- Leads propellant vapour from a tank's relief valve, at the top of a spacecraft's central tube, down to a vent in its floor.
- Axes: z up, y sideways from the tank's centre line.
- Start: the valve's socket at y = 0, facing up, mouth at z = 738.
- End: the vent's socket at y = 205, facing up, mouth at z = 63.
- Both take 6.35 mm tube, 12 mm deep, with swaged ferrules.
- On the way: the tank reaches y = 187; its flange has an 11 mm grommeted hole at y = 205, z = 480; a ledge below begins at y = 215.
- Ceiling: a deck at z = 789.
- Pressure up to 17 bar; HFC-134a.
- The pipe goes in from above, after the tank and before the deck. One off.

Both sockets face up, so a plain hook does the job: up from the valve, across, and down to the vent. It lies in one plane, needs only two square bends, and drops through the flange's hole into both sockets in a single move.

The cross run lies at z = 767, which leaves about 19 mm under the deck. Bends of 20 mm radius keep 20 mm of straight tube at the valve's end, 11 of them inside the socket. The long leg runs straight down at y = 205, with 15 mm to the tank and nearly 7 to the ledge. Each end stops 1 mm short of its socket's floor, so the length needn't be exact.

The tube is 316 stainless with a 0.7 mm wall, which suits the ferrules and the propellant. At 17 bar the wall sees only 6 MPa.

The model, in CadQuery:

```python
"""Vent pipe. Here x is up and y sideways; the origin is the pipe's end in the valve's socket, at y = 0, z = 727 in the craft."""

import math
import cadquery as cq

LAUNCH_H = 36
SHIM = 1
PILOT_H = 3
BASE_Z = LAUNCH_H + SHIM - PILOT_H  # underside of the bulkhead
TANK_R, TANK_WALL, TANK_Z = 185, 1.9, 480  # 27 litres
GIRTH_T = 6.35
OUTLET_L = 40
OUTLET_HOLE_D = 20.2
OUTLET_Z = TANK_Z - GIRTH_T / 2 - math.sqrt((TANK_R + TANK_WALL) ** 2 - (OUTLET_HOLE_D / 2) ** 2) - OUTLET_L
PIPE_D = 6.35
PIPE_WALL = 0.7
PIPE_SOCKET = 12
PIPE_BEND_R = 20
FILL_R, FILL_VALVE_REACH = 205, 29  # the vent's distance from the tank's centre line, and its socket's mouth above the bulkhead's underside
BOSS_L = 22
RELIEF_VALVE_L = 46
VENT_RISE = 40
BOSS_Z = 2 * TANK_Z - OUTLET_Z - OUTLET_L + BOSS_L  # its top
PIPE_SHORT = 1  # the pipe stops short of each socket's floor
PIPE_IN = PIPE_SOCKET - PIPE_SHORT
VENT_FROM = BOSS_Z + RELIEF_VALVE_L - PIPE_IN
VENT_PATH = (  # (height, distance)
    cq.Workplane("XY")
    .lineTo(VENT_RISE - PIPE_BEND_R, 0)
    .tangentArcPoint((PIPE_BEND_R, PIPE_BEND_R))
    .lineTo(VENT_RISE, FILL_R - PIPE_BEND_R)
    .tangentArcPoint((-PIPE_BEND_R, PIPE_BEND_R))
    .lineTo(BASE_Z + FILL_VALVE_REACH - PIPE_IN - VENT_FROM, FILL_R)
    .wire()
)


def bent_pipe(path):
    return cq.Workplane("YZ").circle(PIPE_D / 2).circle(PIPE_D / 2 - PIPE_WALL).sweep(path)


def make_vent_pipe():
    return bent_pipe(VENT_PATH)


result = make_vent_pipe()
```
